A scroll saw's hollow C-shaped body is split on its mid-plane, and this is the far half, on the left of a user who stands in front of the blade. Positions are x back from the blade and z up from the bench. Two rocking arms turn on 8 mm pins, 40 mm long, at x 362, z 92 and 265, held fast in this half. The arms' hubs reach 12.5 mm from the mid-plane, plus 0.7 mm for a washer. Each pin carries 360 N, with 60 N more alternating 1,600 times a minute, shared with the other half. The body stands on an iron base at z 54, on M6 bolts at x 345 and 440, 14 mm off the mid-plane. A 6 mm table pivot pin enters the column on the mid-plane at z 172. Keep z 150 to 235 clear ahead of x 474. Outside it carries a guard arm (M5, x 83 and 122, z 251), a hold-down (M4, x 123 and 134, z 272) and a shelf (M5, x 385 and 445, z 290). A hatch covers the column's side (M4, x 530, z 74 and 238), and a handle is screwed to lugs at the parting face (4.5 mm holes at x 99, z 295; x 200, z 317; x 388, z 323). Inside, M4 clips at x 215, 345 and 478, z 297, hold the wiring, a spring round the blade's tension rod presses up at x 492, z 309.5, and an air bellows hangs at x 525, z 130. Two cords enter through the floor at x 500 and 525, and the wiring leaves through the top at x 165. Wiring in the column must be reachable. 20,000 a year.

The half is an open shell, so a two-part die can form it without loose cores. I use A380 aluminium, die-cast, 26 mm deep with 3.4 mm walls and 1.5° of draft, then powder coated.

The pins decide the accuracy. Both holes are reamed on the mill, 0.03 mm under 8 mm, in bosses that rise from the outer wall to 13.2 mm from the mid-plane. Each pin is gripped over about 7 mm. Half the load, 210 N, on 8 × 6.8 mm is 4 MPa.

Six tapered clearance holes take 4.2 mm tapping screws that pull the other half on from this side. The shelf, guard arm and hold-down get threads, each in its own boss, and no screw reaches the arms. Half of the table pin's 6.1 mm bore is cast into the parting face, in a boss on the column. Two windows, 63 mm wide with a bar left between them, open the column to the wiring. A raised pad levels the bevelled back beside them, so that a cover seats flat.

The model, in FreeCAD:

```python
"""Frame far."""

import math

import FreeCAD as App
import Part
from FreeCAD import Vector

UPPER_Z = 265
LOWER_Z = 92
PIVOT_X = 362
ROD_X = 492
HUB_W = 22
PIVOT_D = 8
BUSH_FLANGE = 1.5
WAVE_GAP = 0.7
DECK_Z = 124
SADDLES = (345, 440)
SADDLE_Z = 54
SADDLE_Y = 14
CLIP_REACH = 10
CLIP_DROP = 2.2
FRAME_W, FRAME_WALL, COLUMN_X, LIMB_Z, NOSE_Z, LUG_T = 26, 3.4, 483, 131, 239, 4
FRAME = [(61, NOSE_Z, 5), (COLUMN_X, 246, 30), (COLUMN_X, LIMB_Z, 36), (318, LIMB_Z, 6), (318, SADDLE_Z, 6), (595, SADDLE_Z, 60),
         (595, 205, 200), (535, 316, 45), (200, 308, 400), (80, 282, 10), (61, 253, 8)]
FRAME_SCREWS = [(240, 302), (430, 307), (515, 296), (576, 132), (548, 66), (392, 60.5)]
POD_LUGS, FOOT_LUG = [(99, 295), (200, 317)], (388, 323)
GUARD_SCREWS, GUARD_ARM_Z = (83, 122), 251
BELLOWS_X, BELLOWS_Z, CORD_X, LEAD_IN_X, LOOM_HOLE, LIFT_Z = 525, 130, 500, 525, (165, 299), 309.5
CORD_HOLE = (15.9, 14)
LOOM_CLIPS, LOOM_Y, LOOM_Z = (215, 345, 478), 17, 287  # the wiring runs along this half's wall
CLIP_Y = LOOM_Y - CLIP_DROP
HATCH_X = 530
HATCH_W = 74
HATCH_SCREWS = (74, 238)
WINDOWS = [(86, 126), (137, 228)]
SHELF_SCREWS = (385, 445)
SHELF_SCREW_Z = 290
TILT_Z = 172
TABLE_PIN = (6, 16)
PIN_BOSS = 8.5
CLAMP_Z = 272
CLAMP_SCREWS = (123, 134)
TIGHT = 0.03
PITCH = {4: 0.7, 5: 0.8, 6: 1}

X, Y, Z = Vector(1, 0, 0), Vector(0, 1, 0), Vector(0, 0, 1)


def corners(points, inset, z):
    """The corners of a counterclockwise outline through (x, y) or (x, y, corner radius), moved inwards.

    Each is (radius, first, middle and last point of the arc, centre, axis, angle)."""
    found = []
    for i, (x, y, *r) in enumerate(points):
        corner = Vector(x, y, z)
        a = (corner - Vector(*points[i - 1][:2], z)).normalize()
        b = (Vector(*points[(i + 1) % len(points)][:2], z) - corner).normalize()
        axis, turn = a.cross(b), a.getAngle(b)
        corner = corner + Z.cross(a + b) * (inset / (1 + a.dot(b)))
        radius = r[0] - math.copysign(inset, axis.z) if r else 0
        reach = radius * math.tan(turn / 2)
        inward = (b - a).normalize()
        centre = corner + inward * (radius / math.cos(turn / 2))
        found.append((radius, corner - a * reach, centre - inward * radius, corner + b * reach, centre, axis, math.degrees(turn)))
    return found


def outline(bends):
    """A flat face within the given corners."""
    edges = []
    for i, (radius, first, middle, last, *_) in enumerate(bends):
        edges.append(Part.LineSegment(bends[i - 1][3], first).toShape())
        if radius:
            edges.append(Part.Arc(first, middle, last).toShape())
    return Part.Face(Part.Wire(edges))


def rect(x0, y0, x1, y1, r=0):
    return [(x, y, r)[:3 if r else 2] for x, y in ((x0, y0), (x1, y0), (x1, y1), (x0, y1))]


def pad(points, start, end, draft=0, inset=0):
    """Extrudes an outline from start to end; with draft it narrows on the way."""
    foot = corners(points, inset, start)
    tip = corners(points, inset + abs(end - start) * math.tan(math.radians(draft)), end)
    faces = [outline(foot), outline(tip)]
    for i in range(len(points)):
        radius, first, _, _, centre, axis, angle = foot[i]
        before, above, above_before = foot[i - 1][3], tip[i][1], tip[i - 1][3]
        faces.append(Part.Face(Part.makePolygon([before, first, above, above_before, before])))
        if radius:
            faces.append(Part.LineSegment(first, above).toShape().revolve(centre, axis, angle))
    solid = Part.Solid(Part.Shell(faces))
    return Part.Solid(Part.Shell(solid.Faces))


def post(d, at, start, end, draft):
    """A round pad that narrows from start to end."""
    height = abs(end - start)
    tip = d / 2 - height * math.tan(math.radians(draft))
    return Part.makeCone(d / 2, tip, height, Vector(*at, start), Vector(0, 0, end - start))


def turned(profile):
    """Revolves a closed profile of (radius, height) about the z axis."""
    points = [Vector(r, 0, h) for r, h in profile]
    return Part.Face(Part.makePolygon(points + points[:1])).revolve(Vector(0, 0, 0), Z, 360)


def drill(at, along, d, depth, pitch=0):
    """A drilled or reamed hole; with a pitch, a tapped one."""
    core, end = d - pitch, depth + 2 * pitch
    thread = [(d / 2, depth), (core / 2, depth)] if pitch else []
    tool = turned([(0, -0.5), (d / 2, -0.5), *thread, (core / 2, end), (0, end + 0.3 * core)])
    tool.Placement = App.Placement(Vector(*at), App.Rotation(Z, Vector(*along)))
    return tool


def frame_body(inset=0):
    top = FRAME_W - inset
    body = pad(FRAME, 0, top, 1.5, inset)
    rim = [edge for edge in body.Edges if edge.BoundBox.ZMin > top - 0.01]
    body = body.makeChamfer(1, rim) if inset else body.makeFillet(3, rim)
    if body.Volume < 0:
        body.reverse()
    # bevel down the back
    bevel = turned([(296, top + 1), (340, top - 10), (340, top + 1)])
    bevel.translate(Vector(268, 146, 0))
    return body.cut(bevel)


def frame_skin():
    reach = FRAME_W + 1  # the far tongue clears the tilted table
    side_view = [(291, -1), (294, reach + 0.5, 24), (425, reach - 1, 40), (450, FRAME_W - 4), (450, -1)]
    side = pad(side_view, -140, -120)
    side.rotate(Vector(0, 0, 0), X, 90)
    tongue = pad(rect(290, DECK_Z + 0.5, 452, LIMB_Z), 0, reach, 1.2).common(side)
    skin = frame_body().fuse(tongue)
    for x, z in POD_LUGS + [FOOT_LUG]:
        skin = skin.fuse(pad([(x - 7, z - 14), (x + 7, z - 12), (x + 6.5, z + 6.5, 6), (x - 6.5, z + 6.5, 6)], 0, LUG_T, 2))
    for x in SADDLES:
        skin = skin.fuse(pad(rect(x - 10, SADDLE_Z, x + 10, SADDLE_Z + 2), 0, FRAME_W - 4))
    x0, x1 = COLUMN_X - PIN_BOSS, COLUMN_X + 3
    profile = Part.makePolygon([
        Vector(x0, TILT_Z, 0),
        Vector(x0, TILT_Z + 6.5, 0),
        Vector(x1, TILT_Z + 8, 0),
        Vector(x1, TILT_Z, 0),
        Vector(x0, TILT_Z, 0),
    ])
    boss = Part.Face(profile).revolve(Vector(x0, TILT_Z, 0), X, 180)
    skin = skin.fuse(boss)
    # seats for the hatch and for a screw on the bevel
    skin = skin.fuse(pad(rect(HATCH_X, 78, HATCH_X + HATCH_W / 2 + 1, 234, 8), FRAME_W - 7, FRAME_W, 3))
    skin = skin.fuse(post(11, FRAME_SCREWS[3], FRAME_W - 7, FRAME_W, 3))
    return skin.removeSplitter()


# Threads, each in a boss: (x, z, size). The outer ones run through into the hollow, the inner ones are blind
OUTER_TAPS = [
    *[(x, GUARD_ARM_Z, 5) for x in GUARD_SCREWS],
    *[(x, SHELF_SCREW_Z, 5) for x in SHELF_SCREWS],
    *[(x, CLAMP_Z, 4) for x in CLAMP_SCREWS],
    *[(HATCH_X, z, 4) for z in HATCH_SCREWS],
]
INNER_TAPS = [(x, LOOM_Z + CLIP_REACH, 4) for x in LOOM_CLIPS]


def frame_room():
    ceiling = FRAME_W - FRAME_WALL
    room = frame_body(FRAME_WALL)
    for at in FRAME_SCREWS:
        room = room.cut(post(10.5, at, ceiling, 0, 2))
    for z in (LOWER_Z, UPPER_Z):
        room = room.cut(post(16, (PIVOT_X, z), ceiling, HUB_W / 2 + BUSH_FLANGE + WAVE_GAP, 3))
    for x in SADDLES:
        room = room.cut(pad(rect(x - 6.5, SADDLE_Z, x + 6.5, SADDLE_Z + 9, 2), ceiling, 6, 2))
    for taps, end in ((OUTER_TAPS, 18), (INNER_TAPS, CLIP_Y)):
        for x, z, d in taps:
            room = room.cut(post(2 * d + 1, (x, z), ceiling, end, 3))
    room = room.cut(pad(rect(BELLOWS_X - 14, BELLOWS_Z, BELLOWS_X + 14, BELLOWS_Z + 4.5), ceiling, 0, 1))
    room = room.cut(pad(rect(ROD_X - 10, LIFT_Z - 0.2, ROD_X + 10, LIFT_Z + 5), ceiling, 0, 0.6))  # seat of the lift spring
    room = room.cut(pad(rect(COLUMN_X, TILT_Z - 8.5, COLUMN_X + 5.2, TILT_Z + 8.5), ceiling, 0, 2))
    return room.removeSplitter()


def frame_blank():
    blank = frame_skin().cut(frame_room())
    blank = blank.cut(pad(rect(50, 245, 90.5, 290), 0, 11, 2))  # ways out for the arms
    blank = blank.cut(pad(rect(310, 62, 326, 112), 0, 12, 2))
    for x, z, d, high in ((ROD_X, 313, 13.5, 12), (*LOOM_HOLE, 14, 14), (BELLOWS_X, BELLOWS_Z + 2, 7, 8)):
        blank = blank.cut(Part.makeCylinder(d / 2, high, Vector(x, z - high / 2, 0), Y))
    d, flats = CORD_HOLE
    for x in (CORD_X, LEAD_IN_X):
        middle = Vector(x, SADDLE_Z + 2, 0)
        double_d = Part.makeCylinder(d / 2, 6, middle - Vector(0, 3, 0), Y).common(
            Part.makeBox(2 * d, 10, flats, middle - Vector(d, 5, flats / 2))
        )
        blank = blank.cut(double_d)
    blank = blank.cut(Part.makeCylinder((TABLE_PIN[0] + 0.1) / 2, 13, Vector(COLUMN_X - 10, TILT_Z, 0), X))
    for at in [*POD_LUGS, FOOT_LUG]:
        blank = blank.cut(Part.makeCylinder(4.5 / 2, LUG_T, Vector(*at, 0)))
    for z in (LOWER_Z, UPPER_Z):
        blank = blank.cut(post(7.4, (PIVOT_X, z), 12, FRAME_W, 1.5))
    for at in FRAME_SCREWS:
        blank = blank.cut(post(5.6, at, 0, FRAME_W, 1.2))
    # windows to the bellows, the earth screw and the cable ends
    for low, high in WINDOWS:
        blank = blank.cut(pad(rect(HATCH_X - 31.5, low, HATCH_X + 31.5, high, 5), 17, FRAME_W + 1, 3))
    return blank.removeSplitter()


def make_frame_far():
    """Drawn with its outside up: x runs back from the blade, y up from the bench, z out from the mid-plane. The far half is the mirror image."""
    holes = [
        # the pivot pins are pressed into the far half
        *[drill((PIVOT_X, z, FRAME_W), (0, 0, -1), PIVOT_D - TIGHT, 15) for z in (LOWER_Z, UPPER_Z)],
        *[drill((x, SADDLE_Z, SADDLE_Y), (0, 1, 0), 6, 12, PITCH[6]) for x in SADDLES],
        *[drill((x, z, FRAME_W), (0, 0, -1), d, 10, PITCH[d]) for x, z, d in OUTER_TAPS],
        *[drill((x, z, CLIP_Y), (0, 0, 1), d, 7.3, PITCH[d]) for x, z, d in INNER_TAPS],
    ]
    part = frame_blank()
    for hole in holes:
        part = part.cut(hole)
    return part.removeSplitter().mirror(Vector(0, 0, 0), Z)


result = make_frame_far()
Part.show(result)
```
